An M16 screw of 2 mm pitch sets the height of the roller carrier in a balancing machine, and its lower end needs a grip for the hand. Below the screw's shoulder is a plain stub, 12 mm in diameter and 28 mm long, with a 4 mm cross hole 6 mm from the shoulder. The stub stands in a window 184 mm wide, in a wall whose faces lie 17 and 28 mm from the screw's axis, and at the lowest setting the window's floor is 33 mm below the shoulder; turning takes about 0.7 N m for up to 25 turns, hands are often oily, and 80 grips are needed a year.

Fingers reach the grip most easily where it stands out of the wall. At 60 mm diameter it projects 13 mm on one side and 2 mm on the other, and 0.7 N m needs 0.7 / 0.03 = 23 N at the rim. Seven flutes, 4 mm deep, give oily fingers a hold over 25 turns.

The height of 32 mm leaves 1 mm above the window's floor at the lowest setting. The rim takes up 20 mm of it. Above the rim is a 30 mm hub with the 4 mm cross hole, placed so that a pin can be driven in from the side, clear of the rim.

The load is small, so the steel is chosen for cutting: 11SMnPb30 is turned from bar and then fluted on the mill. Polished chrome protects it from sweat and wipes clean.

The model, in FreeCAD:

```python
"""Lift knob. Its underside lies on z = 0, and the screw's shoulder meets its top at z = 32."""

import math
import FreeCAD as App
import Part
from FreeCAD import Vector

LIFT_STUB_D = 12
KNOB_D, KNOB_H, KNOB_RIM_H, KNOB_HUB_D, KNOB_PIN_H, KNOB_FLUTE_D = 60, 32, 20, 30, 26, 16
KNOBPIN_D = 4
Y, Z = Vector(0, 1, 0), Vector(0, 0, 1)


def bolt_circle(d, count, start=0, z=0):
    return [Vector(d / 2 * math.cos(a), d / 2 * math.sin(a), z) for a in (math.radians(start + 360 * k / count) for k in range(count))]


def rods(d, starts, way, length):
    return [Part.makeCylinder(d / 2, length, at, way) for at in starts]


def outline(points):
    """A face in the XZ plane through corners; a third number rounds that corner."""
    corners = [Vector(p[0], 0, p[1]) for p in points]
    stops = []
    for k, (p, corner) in enumerate(zip(points, corners)):
        if len(p) > 2:
            r = p[2]
            back = (corners[k - 1] - corner).normalize()
            ahead = (corners[(k + 1) % len(corners)] - corner).normalize()
            inward = (back + ahead).normalize()
            half = back.getAngle(ahead) / 2
            reach = r / math.tan(half)
            stops.append((corner + back * reach, corner + inward * (r / math.sin(half) - r), corner + ahead * reach))
        else:
            stops.append((corner,))
    edges = []
    for last, stop in zip(stops[-1:] + stops[:-1], stops):
        edges.append(Part.LineSegment(last[-1], stop[0]).toShape())
        if len(stop) > 1:
            edges.append(Part.Arc(*stop).toShape())
    return Part.Face(Part.Wire(edges))


def turned(corners):
    """A body of revolution about z through corners (diameter, z)."""
    return outline([(d / 2, *rest) for d, *rest in corners]).revolve(Vector(0, 0, 0), Z, 360)


KNOB_FLUTES = bolt_circle(KNOB_D + KNOB_FLUTE_D / 2, 7)

knob = turned([(LIFT_STUB_D, 0), (KNOB_D, 0, 4), (KNOB_D, KNOB_RIM_H, 4), (KNOB_HUB_D, KNOB_RIM_H + 3), (KNOB_HUB_D, KNOB_H - 1), (KNOB_HUB_D - 2, KNOB_H),
               (LIFT_STUB_D + 1, KNOB_H), (LIFT_STUB_D, KNOB_H - 0.5)])
knob = knob.cut(rods(KNOB_FLUTE_D, KNOB_FLUTES, Z, KNOB_H))
knob = knob.cut(rods(KNOBPIN_D, [Vector(0, -KNOB_D, KNOB_PIN_H)], Y, 2 * KNOB_D))

result = knob
Part.show(result)
```
